At the closed end of an air cylinder, a cover must seal the tube, feed air behind the piston and fasten the cylinder to a foot. Distances run from the face against the foot. On one side of it are the foot, 3 mm thick with a 26.3 mm eye, and an M26 x 1.5 nut 8 mm thick. On the other is a tube, 32 mm inside and 33.7 mm outside, its end turned in at 45° to a depth of 1.1 mm near 18 mm.

A urethane stop ring, 23.2 mm across with a 24.2 mm bead and a 15 mm hole, rests with its back at 19 mm. An R1/8 fitting with a 4.2 mm way comes in from the side. The piston moves at up to 750 mm/s; pressure is 1.0 MPa at most. 300 a year are needed.

With no rod to let through, the boss can stay solid, and the only leak paths left are the tube joint and the port. I turn the cover from 6061-T6, mill its flats and tap the port, then anodise it.

The port enters 8 mm from the datum and is drilled just past the axis. A central hole of 4 mm joins it to the stop ring's recess. Its 12.6 mm² nearly matches the fitting's 13.9 mm², and at 750 mm/s the air in it moves at 804 / 12.6 x 0.75 = 48 m/s. A shallow 15 mm pocket spreads the air behind the ring.

The spigot is 0.06 mm oversize for the tube, and a groove 1.1 mm deep holds the tube's turned-in end against the air's 804 N. An undercut of 24.4 mm keeps the stop ring's bead. The 13 mm boss gives the nut its full thread with 2 mm to spare.

The model, in FreeCAD:

```python
"""Rear cover."""

import math
import FreeCAD as App
import Part
from FreeCAD import Vector

BORE = 32
TUBE_PRESS = 0.06  # spigot within 0.01, bore ground to H7: 0.025 is left at worst
HOLE_EDGE = 0.5
COVER_D, COVER_AF, COVER_L, COVER_EDGE = 37.5, 34.5, 15, 0.3
BOSS_M = 26
BOSS_L = 13
BOSS_EDGE = 1
TUBE_OD = 33.7
NECK_D, GROOVE_W, RIDGE_X = 31.8, 0.8, 17.1  # the groove and the ridge ahead of the tube's end
CRIMP_DEPTH = 1.1  # the tube is rolled in at 45 degrees
CRIMP_X = RIDGE_X + GROOVE_W + CRIMP_DEPTH
COVER_END, COVER_LEAD = 21.5, 0.4
RECESS_X, RECESS_D, UNDERCUT_D, UNDERCUT_W = 19, 23.2, 24.4, 1.5  # holds the bumper
PORT_X = 8
PORT_D = 9.73
PORT_DRILL = 8.6
PORT_THREAD = 7.5
AIRWAY_D = 15  # the pocket, as wide as the bumper's hole
REAR_AIRWAY_X, ORIFICE_D = 17.5, 4
DRILL_POINT = 118


def outline(points):
    """A closed face through the points, which are (x, radius)."""
    corners = [Vector(x, r, 0) for x, r in points]
    return Part.Face(Part.makePolygon(corners + corners[:1]))


def point_length(d):
    return d / 2 / math.tan(math.radians(DRILL_POINT / 2))


def drilled(d, depth, start, direction):
    """A blind hole from start along the direction, with the drill's point."""
    hole = Part.makeCylinder(d / 2, depth, start, direction)
    point = Part.makeCone(d / 2, 0, point_length(d), start + direction * depth, direction)
    return hole.fuse(point)


def boss_section():
    """From the end of the threaded boss to the cover's full diameter."""
    m, r = BOSS_M / 2, COVER_D / 2
    return [(-BOSS_L, m - BOSS_EDGE), (BOSS_EDGE - BOSS_L, m), (0, m), (0, r - COVER_EDGE), (COVER_EDGE, r)]


def spigot_section():
    """From the cover's full diameter, over the ridge and the crimp groove, to its inner face."""
    r, neck, ridge, seat = COVER_D / 2, NECK_D / 2, TUBE_OD / 2, (BORE + TUBE_PRESS) / 2
    floor = seat - CRIMP_DEPTH
    return [(COVER_L - COVER_EDGE, r), (COVER_L, r - COVER_EDGE), (COVER_L, neck), (COVER_L + GROOVE_W, neck), (COVER_L + GROOVE_W + ridge - neck, ridge),
            (RIDGE_X, ridge), (RIDGE_X, floor), (RIDGE_X + GROOVE_W, floor), (CRIMP_X, seat), (COVER_END - COVER_LEAD, seat), (COVER_END, seat - COVER_LEAD)]


def recess_section():
    """From the inner face to the floor of the bumper's recess."""
    r, u, lip = RECESS_D / 2, UNDERCUT_D / 2, RECESS_X + UNDERCUT_W
    return [(COVER_END, r + COVER_LEAD), (COVER_END - COVER_LEAD, r), (lip, r), (lip, u), (RECESS_X, u)]


def cover(inside):
    """The turned piece with the given inside, its four flats and the port."""
    section = outline([*boss_section(), *spigot_section(), *recess_section(), *inside])
    part = section.revolve(Vector(0, 0, 0), Vector(1, 0, 0), 360)
    flats = Part.makeBox(3 * COVER_END, COVER_AF, COVER_AF, Vector(-COVER_END, -COVER_AF / 2, -COVER_AF / 2))
    part = part.common(flats)
    mouth, inward = Vector(PORT_X, -COVER_AF / 2, 0), Vector(0, 1, 0)
    part = part.cut(Part.makeCylinder(PORT_D / 2, PORT_THREAD, mouth, inward))
    part = part.cut(Part.makeCone(PORT_D / 2 + HOLE_EDGE, PORT_D / 2, HOLE_EDGE, mouth, inward))
    return part.cut(drilled(PORT_DRILL, COVER_AF / 2 + ORIFICE_D / 2, mouth, inward))


airway = [(RECESS_X, AIRWAY_D / 2), (REAR_AIRWAY_X, AIRWAY_D / 2), (REAR_AIRWAY_X - point_length(AIRWAY_D), 0), (-BOSS_L, 0)]
orifice = drilled(ORIFICE_D, RECESS_X - PORT_X - ORIFICE_D / 2, Vector(RECESS_X, 0, 0), Vector(-1, 0, 0))
rear = cover(airway).cut(orifice)

result = rear.removeSplitter()
Part.show(result)
```
